A soft rubber scraper, 0.8 mm thick, wipes dust and grease at each end of a small ball guide. It needs a stiff backing that presses it evenly against the end cover.

Two M2 screws hold the stack, 3.8 to each side of the centre line; their heads are 4 mm across. Under the backing, around each screw, the cover has a 3.8 mm boss that stops it 0.7 mm from the cover's face.

The stack sits in a moving steel channel 25 mm wide, with its floor 3.5 below the screws' line and a fixed body 3.5 above it. The backing must touch neither. Keep it under 0.8 mm thick, because the screw heads run close to another part. Dry, dusty air. Yearly need: 8,000.

The part only has to stay flat between two screws and not rust, so it is a plain blank of 304 stainless strip, 0.5 mm thick. At 8,000 a year a compound die pays: it pierces the holes and cuts the outline in one stroke, which keeps them true to each other.

The outline is 23.8 x 5.9 mm with 0.5 mm corners. That leaves 0.6 mm to each wall of the channel, 0.7 to its floor and 0.4 to the body, while backing nearly all of the rubber. The 0.4 holds only while the plate sits square, though: each hole has 0.1 mm of play round its screw, and with the screws 7.6 apart the plate can tilt and lift a corner by 0.3. With a gap of 0.2 to the body, that would be 0.1 too far. So the edge toward the body lies 0.2 lower, at 3.1 above the screws' line, and a tilted corner still clears the body by 0.1. The 2.2 mm holes clear the M2 screws but are smaller than the bosses, so the plate lands on the bosses and the rubber can't be crushed further.

The part in build123d (millimetres):

```python
"""Scraper plate."""

from build123d import *

HEIGHT = 30
AXIS_Z, RACE_Z = 21.5, 8.5  # heights above the channel's outer face: rod axes in the fixed body, and the screws' line
SIDES = (-1, 1)
CLEAR = {2: 2.2, 3: 3.4, 4: 4.5}
BODY_H = 18
MOUNT_Z = HEIGHT - AXIS_Z
DECK_Z = MOUNT_Z - BODY_H
CHANNEL_W = 25
FLOOR_T = 5
GUIDE_GAP = 0.5
BLOCK_W = CHANNEL_W - 2 * GUIDE_GAP
BLOCK_LOW, BLOCK_HIGH = FLOOR_T + GUIDE_GAP - RACE_Z, AXIS_Z + DECK_Z - RACE_Z
COVER_R = 0.5
COVER_PLAY = 0.1
BACKING_T = 0.5
BACKING_DROP = 0.2  # lowers the edge toward the body, so that a tilted plate clears it
COVER_SCREW_Y = 3.8


def guide_section(inset, hole=CLEAR[2], high=BLOCK_HIGH):
    """Outline of what is screwed to the block's ends."""
    with BuildSketch(mode=Mode.PRIVATE) as section:
        with Locations((0, (BLOCK_LOW + high) / 2)):
            RectangleRounded(BLOCK_W - 2 * inset, high - BLOCK_LOW - 2 * (inset + COVER_PLAY), COVER_R)
        with Locations([(s * COVER_SCREW_Y, 0) for s in SIDES]):
            Circle(hole / 2, mode=Mode.SUBTRACT)
    return section.sketch


with BuildPart() as plate:
    with BuildSketch(Plane.YZ):
        add(guide_section(COVER_PLAY, high=BLOCK_HIGH - BACKING_DROP))
    extrude(amount=BACKING_T)

result = plate.part
```
